This part is the whole disposable vessel for 96 PCR samples. Heights run from the well tips, positions from the plate's centre.

- Wells: 8 by 12 at 9.00 mm pitch, outer centres at ±49.5 and ±31.5 mm.
- Cycler pockets: fit a 6.0 mm diameter at 11 mm height, tapering 17° included below; they clear the tips.
- Heated lid: bears on film at 20.2 to 20.7 mm, 300 N in all, 105 °C.
- Cap plugs: 5.46 ± 0.10 mm bore at the mouth; 40 N on one cap, at room temperature.

The wall may delay a 50 µL sample by a 6 s time constant at most. After a run the cones cling with 3.6 N a column; fingers lift both ends, and the plate must not fold. Scissors divide it every two columns, and each section must show its front. No release agent may touch it. Keep it under 17 g. We need 2,000,000 a year.

Heat transfer and clean release decide most of this part. It is injection moulded in medical polypropylene, which withstands the lid's heat and fills thin walls.

Cones and floors are 0.25 mm thick, giving about 4.8 s for 50 µL. At the cone's foot, 40 N on 2.25 mm² makes 18 MPa, against a yield of about 32. Bores have 1° of draft and necks 0.6°, so the plate strips without release agent.

Each mouth has a rim 0.4 mm high with a 0.5 mm flat land, which concentrates the lid's force on the film. The 24 gate pips stay 0.1 mm lower.

The deck is 0.8 mm thick, for a total of 14 g. Scores only 0.15 mm deep guide the scissors. Their 0.65 mm web folds at 270 N·mm, while the last two columns to let go cause about 185 (3.6 N at 51.5 mm). A hole at the front of every column marks each section.

The part in FreeCAD (millimetres):

```python
"""Plate."""

import FreeCAD as App
import Part
from FreeCAD import Vector
from math import cos, pi, radians, sin, sqrt, tan

COLUMNS, ROWS, PITCH = 12, 8, 9
LENGTH, WIDTH, DECK = 120, 80, 0.8
CORNER_R = 3  # the two corners at the left end
CORNER_CUT = 4.5  # the two at the right end, which show the way round
EDGE_DRAFT = 3
HEIGHT = 20.5
SHOULDER_D, CONE_H, CONE_ANGLE = 6, 11, 17
RIM_D, RIM_H = 7, 0.4  # the film seals on the rim's flat top
NECK_DRAFT, RIM_DRAFT = 0.6, 10
ROOT = 0.3  # bevel that leads the melt from the deck into the neck
BORE_D = 5.46
BORE_DRAFT = 1
WALL = 0.25  # cone and floor
LEAD_W, LEAD_H = 0.2, 0.5  # lead-in for caps and tips
SCORE_W, SHORT_SCORE = 0.7, 70
SCORE_DEPTH = 0.15  # shallow and round, so that the deck flexes without a crease
SECTION = 2 * PITCH
INDEX_D, INDEX_Y = 1.5, -37.5
INDEX_DRAFT = 5
PAD_D, PAD_X, PAD_Y = 4, 56, 27
PAD_DEPTH, PAD_DRAFT = 0.1, 10
GATES = (SECTION, SECTION, COLUMNS // 2, ROWS // 2)
GATE_D, PIP_H, PIP_DRAFT = 1, 0.3, 10
DECK_TOP = HEIGHT - RIM_H
DECK_UNDER = DECK_TOP - DECK
HALF_CONE = radians(CONE_ANGLE / 2)
TIP_R = (SHOULDER_D / 2 - CONE_H * tan(HALF_CONE)) * cos(HALF_CONE) / (1 - sin(HALF_CONE))
SCORE_R = SCORE_W**2 / (8 * SCORE_DEPTH) + SCORE_DEPTH / 2


def grid(x_pitch, y_pitch, columns, rows, z=0):
    """Points of a grid centred on the Z axis."""
    return [
        Vector((i - (columns - 1) / 2) * x_pitch, (j - (rows - 1) / 2) * y_pitch, z)
        for i in range(columns)
        for j in range(rows)
    ]


def tip_point(radius, angle=HALF_CONE):
    """Where a ball of this radius about the tip's centre runs into its cone."""
    return Vector(radius * cos(angle), 0, TIP_R - radius * sin(angle))


def make_well():
    """One well with its rim, and the ring of deck that it hangs from."""
    draft, cone = tan(radians(BORE_DRAFT)), tan(HALF_CONE)
    neck = radians(NECK_DRAFT)
    neck_r = SHOULDER_D / 2 + (DECK_UNDER - CONE_H) * tan(neck)
    floor_r = TIP_R - WALL
    floor = tip_point(floor_r)
    bore_z = HEIGHT - LEAD_H
    # The bore runs down until it meets the inside of the cone
    knee_z = floor.z + (BORE_D / 2 - floor.x - (bore_z - floor.z) * draft) / (cone - draft)
    mid_angle = (pi / 2 + HALF_CONE) / 2
    bottom, floor_mid = Vector(0, 0, 0), Vector(0, 0, WALL)
    sides = Part.makePolygon([
        tip_point(TIP_R),
        Vector(SHOULDER_D / 2, 0, CONE_H),
        Vector(neck_r - ROOT * sin(neck), 0, DECK_UNDER - ROOT * cos(neck)),
        Vector(neck_r + ROOT, 0, DECK_UNDER),
        Vector(RIM_D / 2, 0, DECK_UNDER),
        Vector(RIM_D / 2, 0, DECK_TOP),
        Vector(RIM_D / 2 - RIM_H * tan(radians(RIM_DRAFT)), 0, HEIGHT),
        Vector(BORE_D / 2 + LEAD_W, 0, HEIGHT),
        Vector(BORE_D / 2, 0, bore_z),
        Vector(floor.x + (knee_z - floor.z) * cone, 0, knee_z),
        floor,
    ])
    section = Part.Wire(
        [Part.Arc(bottom, tip_point(TIP_R, mid_angle), tip_point(TIP_R)).toShape()]
        + sides.Edges
        + [
            Part.Arc(floor, tip_point(floor_r, mid_angle), floor_mid).toShape(),
            Part.LineSegment(floor_mid, bottom).toShape(),
        ]
    )
    return Part.Face(section).revolve(Vector(0, 0, 0), Vector(0, 0, 1), 360)


def make_score(length):
    """The round-ended rod that a score line is the print of."""
    z = DECK_TOP - SCORE_DEPTH + SCORE_R
    end, straight = length / 2, length / 2 - SCORE_R
    k = SCORE_R * sqrt(0.5)
    p1, p2 = Vector(0, -end, z), Vector(SCORE_R, -straight, z)
    p3, p4 = Vector(SCORE_R, straight, z), Vector(0, end, z)
    section = Part.Wire([
        Part.Arc(p1, Vector(k, -straight - k, z), p2).toShape(),
        Part.LineSegment(p2, p3).toShape(),
        Part.Arc(p3, Vector(k, straight + k, z), p4).toShape(),
        Part.LineSegment(p4, p1).toShape(),
    ])
    return Part.Face(section).revolve(Vector(0, 0, z), Vector(0, 1, 0), 360)


def make_outline(inset, z):
    """The deck's outline at height z, moved in by inset."""
    x, y = LENGTH / 2 - inset, WIDTH / 2 - inset
    r = CORNER_R - inset
    cut = CORNER_CUT - inset * (2 - sqrt(2))
    k = r * (1 - sqrt(0.5))
    right = Part.makePolygon([
        Vector(-x + r, -y, z),
        Vector(x - cut, -y, z),
        Vector(x, -y + cut, z),
        Vector(x, y - cut, z),
        Vector(x - cut, y, z),
        Vector(-x + r, y, z),
    ])
    return Part.Wire(right.Edges + [
        Part.Arc(Vector(-x + r, y, z), Vector(-x + k, y - k, z), Vector(-x, y - r, z)).toShape(),
        Part.LineSegment(Vector(-x, y - r, z), Vector(-x, -y + r, z)).toShape(),
        Part.Arc(Vector(-x, -y + r, z), Vector(-x + k, -y + k, z), Vector(-x + r, -y, z)).toShape(),
    ])


well, long_score, short_score = make_well(), make_score(WIDTH + PITCH), make_score(SHORT_SCORE)

# Deck
plate = Part.makeLoft(
    [make_outline(0, DECK_UNDER), make_outline(DECK * tan(radians(EDGE_DRAFT)), DECK_TOP)],
    True,
    True,
)

# Score lines
scores = [long_score.translated(p) for p in grid(SECTION, 0, COLUMNS // 2 - 1, 1)]
scores += [short_score.translated(p) for p in grid(SECTION, 0, COLUMNS // 2, 1)]
plate = plate.cut(scores)

# Index holes
index_r = INDEX_D / 2 - DECK * tan(radians(INDEX_DRAFT))
plate = plate.cut([
    Part.makeCone(index_r, INDEX_D / 2, DECK, p + Vector(0, INDEX_Y, 0))
    for p in grid(PITCH, 0, COLUMNS, 1, DECK_UNDER)
])

# Gate pips
pip_h = PIP_H + DECK / 2
pip_r = GATE_D / 2 + pip_h * tan(radians(PIP_DRAFT))
plate = plate.multiFuse([
    Part.makeCone(pip_r, GATE_D / 2, pip_h, p)
    for p in grid(*GATES, DECK_TOP - DECK / 2)
]).removeSplitter()

# Ejector marks
pad_r = PAD_D / 2 - PAD_DEPTH * tan(radians(PAD_DRAFT))
plate = plate.cut([
    Part.makeCone(pad_r, PAD_D / 2, PAD_DEPTH, p)
    for p in grid(2 * PAD_X, 2 * PAD_Y, 2, 2, DECK_TOP - PAD_DEPTH)
])

# Wells
plate = plate.cut([
    Part.makeCylinder(RIM_D / 2, HEIGHT, p) for p in grid(PITCH, PITCH, COLUMNS, ROWS)
])
plate = plate.multiFuse([well.translated(p) for p in grid(PITCH, PITCH, COLUMNS, ROWS)])

result = plate.removeSplitter()
Part.show(result)
```
